The deck joins a robot's wheeled base to the cabinet above it. x runs rearward from the wheel axle, y from the middle, in mm.

1. It rests on six 20 mm pillars with M8 threads, at (-200, ±179), (110, ±174) and (236, ±179).
2. Four 30 mm square cabinet posts stand on it, with M8 threads in their feet, at (-160, ±145) and (200, ±145).
3. The cabinet weighs about 40 kg. Someone may push it sideways with 100 N, 0.9 m above the deck. Its liquid tank, up to 14 kg when full, doesn't hang on the posts: it stands in a tray on the deck, on six feet at (-34, ±70), (71, ±70) and (176, ±70).
4. The skirts below measure 530 × 410 outside, with 9.5 corners. A rim strip welded to the deck's edge must hang round them with 0.3 to 1 mm of air. M4 screws go down into the skirts at (-105, ±191), (145, ±191), (-251, ±120) and (251, ±142).
5. A motor driver hangs below on two M4 screws, at (-81, 139) and (61, 139), and needs cooling.
6. Passages: a 20 mm drain pipe at (159, -38); two cable trunks with 26 free bore at (-184, ±70).

100 a year.

One flat plate can do all this, if it is stiff enough between posts and pillars and conducts heat. I choose 5 mm 5052, laser cut. Aluminium spreads the driver's heat and can be welded to the rim strip; the plate weighs about 3 kg.

The push makes 100 N × 0.9 m = 90 N m. Over posts 290 mm apart that is 310 N a side, or about 155 N a post. Each post stands only about 50 mm from a corner pillar, so the plate bends over a short length there.

The tank bears on the open middle. I take its 137 N at mid-span of a strip 280 mm wide, across the 350 mm between the pillar rows: 137 × 350 / 4 = 12,000 N mm. In 5 mm sheet that is about 10 MPa, where 5052-H32 yields at about 190, and a sag of about 0.6 mm. The rim strip stiffens the long edges between the pillars. So the plate needs no ribs.

Its outline is 531 × 411 mm with 10 mm corners, 0.5 mm outside the skirts all round.

Posts and pillars get 9 mm holes, the skirt screws 4.5 mm. The driver's screws enter clinch nuts, so it is fitted from below. The drain hole is 28 mm and leaves 4 mm round the pipe. The trunks' holes are 32 mm, for grommets with a 3 mm wall. Powder coating follows the welding.

The model, in build123d:

```python
"""Deck."""

from build123d import *

SKIN = 1.5  # skirts, panels and door
CLEAR = {3: 3.4, 4: 4.5, 5: 5.5, 6: 6.6, 8: 9}  # clearance holes by thread
CLINCH_HOLE = {4: 5.4, 5: 6.4, 6: 8.7}  # holes for self-clinching nuts
BASE_L, BASE_W, BASE_R = 530, 410, 8  # over the skirts; inside radius of the corners
SKIRT_SCREW_IN = 14
SKIRT_TOP_X = 125
FRONT_TOP_Y = 120
REAR_TOP_Y = 142
DECK_T = 5
BAND_GAP = 0.5
DECK_L, DECK_W, DECK_R = BASE_L + 2 * BAND_GAP, BASE_W + 2 * BAND_GAP, BASE_R + SKIN + BAND_GAP
PILLARS = [(x, s * y) for x, y in ((-200, 179), (110, 174), (236, 179)) for s in (-1, 1)]
EAR = 10
DRIVER = (132, 97, 31)
DRIVER_AT = (-10, 139)  # under the deck, which is its heat sink
DECK_HOLE = 32
DECK_GROMMETS = [(-184, s * 70) for s in (-1, 1)]
CAB_X = 20
POST_X, POST_Y = 180, 145
POSTS = [(CAB_X + i * POST_X, s * POST_Y) for i in (-1, 1) for s in (-1, 1)]
SPILL_AT = (159, -38)
DRAIN_D = 20
SIDES = (-1, 1)


def ears(units):
    """The screws of cased units, each given as (size, place on its plate)."""
    return [place * Pos(i * (size[0] + EAR) / 2, 0) for size, place in units for i in SIDES]


DECK_UNITS = [(DRIVER, Pos(*DRIVER_AT) * Rot(X=180))]
SKIRT_TOP_SCREWS = [(CAB_X + i * SKIRT_TOP_X, s * (BASE_W / 2 - SKIRT_SCREW_IN)) for s in SIDES for i in SIDES]
SKIRT_TOP_SCREWS += [(i * (BASE_L / 2 - SKIRT_SCREW_IN), s * y) for i, y in zip(SIDES, (FRONT_TOP_Y, REAR_TOP_Y)) for s in SIDES]


def holes(d, places, depth=None):
    """Holes in the piece being built: through it all, or so deep to either side of each place."""
    with Locations(*places):
        Hole(d / 2, depth)


with BuildPart() as deck:
    with BuildSketch():
        RectangleRounded(DECK_L, DECK_W, DECK_R)
    extrude(amount=DECK_T)
    holes(CLEAR[8], PILLARS + POSTS)
    holes(CLEAR[4], SKIRT_TOP_SCREWS)
    holes(CLINCH_HOLE[4], ears(DECK_UNITS))
    holes(DRAIN_D + 8, [SPILL_AT])
    holes(DECK_HOLE, DECK_GROMMETS)

result = deck.part
```
